Two zinc valve blocks butt together on an O-ring, and at 16 bar the joint is pushed apart with 355 N. Design the piece that draws them together. One sits at the front and one at the rear, so 40,000 a year.

Datum: the joint plane, the pipe's axis and the floor of a 5 mm deep recess that spans the joint.
- Each block has a lug against the joint plane. At the floor it is 3 mm thick and 10 mm high; 4.5 mm above the floor, 1.5 mm thick and 7.5 mm high. Both are centred on the axis.
- The floor has two tapped M2.5 holes, good for 0.2 Nm. Seen from outside, one is 2.6 mm left of the joint and 7.7 mm above the axis, the other 2.6 mm right and 7.7 mm below.
- Room: 10.8 mm across the joint, 20.6 mm high.

The pull must last for years at 5 to 45 °C, and the joint must come apart again with hand tools.

The lugs are wedges, so a frame with a matching sloping window closes the joint when it is screwed inwards. An M2.5 screw at 0.2 Nm pulls about 0.2 / (0.2 x 0.0025) = 400 N, two of them 800 N. With a slope of 1.5 in 4.5 and friction of 0.15, each frame draws the blocks together with about 790 N, against 355 N for the whole joint.

That load stays on. The sides beside the window average 2.9 mm wide and 3.5 mm thick. As simply supported bars of 9.2 mm they see 790 x 9.2 / 8 / 5.0 = 180 MPa, at which zinc would creep. So I use alloy steel, blackened.

Milling a tapered window 40,000 times a year would be slow; metal injection moulding forms it and both screw holes in one pull. The window fits the lugs with the frame 0.5 mm above the floor, which leaves the wedges room to draw. It has 0.2 mm of play at each end, so only the two long sides bear. Outside, the frame is 10.4 x 20.4 mm.

The part in FreeCAD (millimetres):

```python
"""Clamp. A steel frame whose sloping window draws two lugs together.

Seen from outside, x runs right from the joint plane and y up from the pipe's axis.
z points outwards from the frame's underside, which lies 0.5 mm above the recess floor.
"""

import math

import FreeCAD as App
import Part
from FreeCAD import Vector

DRAFT = 0.6
PLAY = 0.2
RECESS_H = 21
LUG_ROOT, LUG_TIP, LUG_HEIGHT = (3, 10), (1.5, 7.5), 4.5  # root and tip: thick, long
CLAMP_W, CLAMP_T, CLAMP_GAP = 10.4, 3.5, 0.5  # the gap under a clamp leaves its wedges room to draw
CLAMP_SCREW = (2.5, 0.45)
SCREW_AT = (2.6, 7.7)


def lean(height, angle=DRAFT):
    """What draft takes off a diameter over that height."""
    return 2 * abs(height) * math.tan(math.radians(angle))


def rounded_rectangle(width, length, radius, z):
    """A wire centred on the z axis, at height z."""
    x, y = width / 2 - radius, length / 2 - radius
    centres = (Vector(x, y, z), Vector(-x, y, z), Vector(-x, -y, z), Vector(x, -y, z))
    arcs = [
        Part.makeCircle(radius, centre, Vector(0, 0, 1), 90 * i, 90 * (i + 1))
        for i, centre in enumerate(centres)
    ]
    edges = []
    for i, arc in enumerate(arcs):
        following = arcs[(i + 1) % 4]
        start = arc.valueAt(arc.LastParameter)
        end = following.valueAt(following.FirstParameter)
        edges += [arc, Part.makeLine(start, end)]
    return Part.Wire(edges)


def rod(d, start, end, draft=0, at=Vector()):
    """A cylinder parallel to the z axis through the point at, of diameter d at start and narrowing towards end."""
    return Part.makeCone(
        d / 2,
        (d - lean(end - start, draft)) / 2,
        abs(end - start),
        at + Vector(0, 0, start),
        Vector(0, 0, end - start),
    )


def clamp_window():
    sections = []
    for (thick, long), z in ((LUG_ROOT, 0), (LUG_TIP, LUG_HEIGHT)):
        sections.append(rounded_rectangle(2 * thick, long + 2 * PLAY, PLAY, z - CLAMP_GAP))
    return Part.makeLoft(sections, True, True)


taper = lean(CLAMP_T)
clamp = Part.makeLoft(
    [
        rounded_rectangle(CLAMP_W, RECESS_H - 0.6, 0.8, 0),
        rounded_rectangle(CLAMP_W - taper, RECESS_H - 0.6 - taper, 0.8 - taper / 2, CLAMP_T),
    ],
    True,
    True,
)
clamp = clamp.cut(clamp_window())
for side in (-1, 1):
    at = Vector(-side * SCREW_AT[0], side * SCREW_AT[1], 0)
    clamp = clamp.cut(rod(CLAMP_SCREW[0] + 0.5, CLAMP_T, 0, DRAFT, at))

result = clamp
Part.show(result)
```
